Three motor wires, each 0.8 thick and stacked one above the other, leave a window in the root of a drone's rear arm and wrap round its hinge barrel. Fingers and grit must be kept off them.

Take the hinge axis as origin, x along the arm and the window on the -y side:

- Barrel radius 4.7.
- The window is 6.6 high and open at the arm's underside. It runs from x 1.1 to 10.5 there and narrows to x 1.5 to 10.1 at its top. The arm's side beyond it lies at y -4.3.
- Behind x -1.5 the wires turn away toward the hull and must stay free to move.
- With the arm folded, this side faces a flat hull wall 7.2 from the axis.

The guard turns with the arm and carries no load beyond a finger's push. The right arm is the left one's mirror image. Two per craft, 120,000 a year, used outdoors.

The space decides the section. From the barrel at 4.7 I leave 1.05 for the 0.8 wires and then 1.05 for the wall, which puts the outer face at 6.8. The folded arm still clears the hull wall at 7.2.

In plan the guard is a strip with one soft step. It lies in the arm's side as far as x 10, swings out round the wires with 3 mm corners, and ends open at x -1.5 where they leave. It is 6.5 high, so it slips into the 6.6 window and is bonded there.

I mould it in PC-ABS. The mould parts at half height and the draft falls away to both sides, so upper and lower halves are alike. Turned over, the same piece fits the mirrored arm, and one mould covers both.

The strip alone keeps fingers off the wires but not grit: the 1.05 slot between it and the barrel is open above, below and at x -1.5, and the window is open at the arm's underside. So once the wires are laid and the guard is bonded, slot and window are filled round the wires with soft neutral-cure silicone, flush with the guard's edges and no further back than x -1.5. From below, the fill spans the arm's hollow root as far as the arm's cover at x 10.5. I take an alkoxy-curing grade, which attacks neither copper nor PC-ABS. It costs a dispensing step and under half a gram an arm. Guard, barrel and window turn together, so the wires need no play there, and behind x -1.5 they stay free. Lips along the guard's edges would be undercuts in this mould, and would still leave the end at x -1.5 open.

The model, in FreeCAD:

```python
"""Wire guard. The black shield over the wires at a rear arm's root."""

import math
import FreeCAD as App
import Part
from FreeCAD import Vector

DRAFT = 0.7
REAR_ROWS = [(0, 4.3, 24.4, 32.8), (15.5, 4.3, 24.4, 32.8), (18.5, 4.3, 24.4, 33.9), (30, 4, 24.2, 33.3), (56, 4, 24.1, 31.7), (63, 4.4, 23.9, 30.7), (69, 5.4, 23.4, 29.6),
             (74.5, 7, 23, 28.8)]
GUARD_FROM, GUARD_H, GUARD_T = 10, 6.6, 1.05
BARREL_R = 4.7


def tan(angle):
    return math.tan(math.radians(angle))


def sketch(points, level, inset=0.0):
    """A wire square to the z axis, from corners (u, v) or (u, v, radius), drawn in by inset."""
    flat = [Vector(p[0], p[1], level) for p in points]
    sense = math.copysign(1, sum(a.x * b.y - a.y * b.x for a, b in zip(flat, flat[1:] + flat[:1])))
    corners = []
    for k, p in enumerate(flat):
        a, b = (p - flat[k - 1]).normalize(), (flat[(k + 1) % len(flat)] - p).normalize()
        p = p + Vector(-a.y - b.y, a.x + b.x, 0) * (sense * inset / (1 + a.dot(b)))
        turn = math.atan2(a.cross(b).z, a.dot(b))
        if len(points[k]) < 3:
            corners.append([p])
            continue
        r = points[k][2] - inset * sense * math.copysign(1, turn)
        run = r * math.tan(abs(turn) / 2)
        corners.append([p - a * run, p + (b - a).normalize() * (r / math.cos(turn / 2) - r), p + b * run])
    edges = []
    for corner, after in zip(corners, corners[1:] + corners[:1]):
        if len(corner) == 3:
            edges.append(Part.Arc(*corner).toShape())
        edges.append(Part.LineSegment(corner[-1], after[0]).toShape())
    return Part.Wire(edges)


def prism(points, start, end, draft, inset=0.0):
    """An outline drawn from start to end along the z axis, narrowing by the draft."""
    first = sketch(points, start, inset)
    last = sketch(points, end, inset + abs(end - start) * tan(draft))
    return Part.makeLoft([first, last], True, True)


# The slot that this leaves round the barrel is filled with silicone once the wires are laid and the guard is bonded
half, out = REAR_ROWS[0][1] - 0.1, BARREL_R + 1.05 + GUARD_T
guard = prism([(GUARD_FROM, -half), (GUARD_FROM, -half + GUARD_T), (6.5, -half + GUARD_T, 3), (2.4, -out + GUARD_T, 3), (-1.5, -out + GUARD_T), (-1.5, -out), (2.7, -out, 3), (6.8, -half, 3)],
              0, GUARD_H / 2 - 0.05, DRAFT, -0.03)
guard = guard.fuse(guard.mirror(Vector(0, 0, 0), Vector(0, 0, 1))).removeSplitter()

result = guard
Part.show(result)
```
